- Plug-in contact between a slotted busbar and a copper conductor inside a module. It carries 62.5 A.
- The bar's slot is 2.7 wide and 14 long, and has no spring of its own. Measured from the module's back face, the bar starts 1.8 out and the slot is free to 13.
- The conductor's underside lies 10.5 inside the back face and is 15 wide. Two 2.5 mm rivets hold the contact there, 4.05 to one side of the slot's centre and 7.2 apart.
- On the way it passes a window of 4.2 × 14 in the back.
- Push-on force: at most 25 N each, greased.
- Plugged only when dead; dry cabinet.
- 120,000 a year.

With a rigid bar, the contact has to supply the spring. It is folded from 0.4 mm spring-hard CuCr1Zr, which keeps good conductivity, and silver plated.

The strip forms a loop 12 mm wide that reaches 10 mm out. Its crown is 3.0 mm across and lies 2.7 mm out, 0.9 mm inside the bar. The slot squeezes it 0.15 mm a side, for an estimated 31 N. Greased, that means about 2 × 31 × 0.26 = 16 N to push in; tight tolerances bring it near the limit, so it needs testing.

Both legs run up to the conductor and end in feet that lie on each other under the same two rivets. Together they give 2 × 11 × 0.4 = 8.8 mm², or 7.1 A/mm².

A 1 mm slit makes two fingers that seat separately. It runs out through the outer foot, so the flat blank is a simple fork.

The part in build123d (millimetres):

```python
"""Blade. The outer leg runs on to the link like the inner one, and carries half the current"""

from math import radians, sin, tan
from build123d import *

SIDES = (-1, 1)
SLOT_PITCH = 4.5
BLADE_X = 2.5 * SLOT_PITCH
PLATE = 1.5
POCKET_DEPTH = 9
BLADE_T, BLADE_R, BLADE_W, BLADE_H, BLADE_SPREAD = 0.4, 0.4, 12, 10, 6.2
BULGE_H, NECK_H, NECK_W, SLIT_W = 2.7, 1, 1.8, 1
FOOT_END, LAP_GAP, RIVET_X, RIVET_Y, RIVET_D = 3.2, 0.02, 7.2, 3.6, 2.5  # the rivets shut the gap between the feet
LINK_Z = POCKET_DEPTH + PLATE
CROSS_W = 15


def bent(plane, path, radii, t, width):
    """A strip whose middle line follows path on the plane, with these inside radii."""
    with BuildPart() as strip:
        with BuildLine(plane) as middle:
            FilletPolyline(*path, radius=[r + t / 2 for r in radii])
        line = middle.wire()
        with BuildSketch(Plane(line @ 0, x_dir=plane.z_dir, z_dir=line % 0)):
            Rectangle(width, t)
        sweep(path=line)
    return strip.part


def blade_path():
    """Middle line of the blade's strip in x and z: the inner foot, round the nose, to the outer foot."""
    nose, spread = BLADE_R + BLADE_T / 2, radians(BLADE_SPREAD)
    apex = BLADE_H - BLADE_T / 2 - nose + nose / sin(spread)
    bulge, neck, end = (apex - BULGE_H) * tan(spread), (NECK_W - BLADE_T) / 2, FOOT_END - BLADE_X
    inner, outer = LINK_Z - 1.5 * BLADE_T - LAP_GAP, LINK_Z - 0.5 * BLADE_T
    return [(end, inner), (-neck, inner), (-neck, -NECK_H), (-bulge, -BULGE_H), (0, -apex), (bulge, -BULGE_H), (neck, -NECK_H), (neck, outer), (end, outer)]


with BuildPart() as blade:
    add(bent(Plane.XZ, blade_path(), [BLADE_R] * 7, BLADE_T, CROSS_W))
    # loop and stem are narrower than the feet; a slit parts the strip into two fingers, from the inner neck to the outer end
    with BuildSketch(Plane.XY.offset(-BLADE_H)):
        with Locations([(0, s * BLADE_W) for s in SIDES]):
            Rectangle(2 * (NECK_W + BLADE_R), BLADE_W)
    extrude(amount=BLADE_H + LINK_Z, mode=Mode.SUBTRACT)
    with BuildSketch(Plane.YZ):
        with Locations((0, -BLADE_H)):
            SlotOverall(2 * BLADE_H, SLIT_W, rotation=90)
    extrude(amount=NECK_W, both=True, mode=Mode.SUBTRACT)
    with BuildSketch(Plane.XZ):
        with Locations((0, LINK_Z)):
            Rectangle(NECK_W, LINK_Z + NECK_H, align=(Align.MIN, Align.MAX))
            Rectangle(BLADE_X, BLADE_T + LAP_GAP / 2, align=Align.MAX)
    extrude(amount=SLIT_W / 2, both=True, mode=Mode.SUBTRACT)
    with Locations([(RIVET_X - BLADE_X, s * RIVET_Y, LINK_Z) for s in SIDES]):
        Hole(RIVET_D / 2 + 0.05)

result = blade.part
```
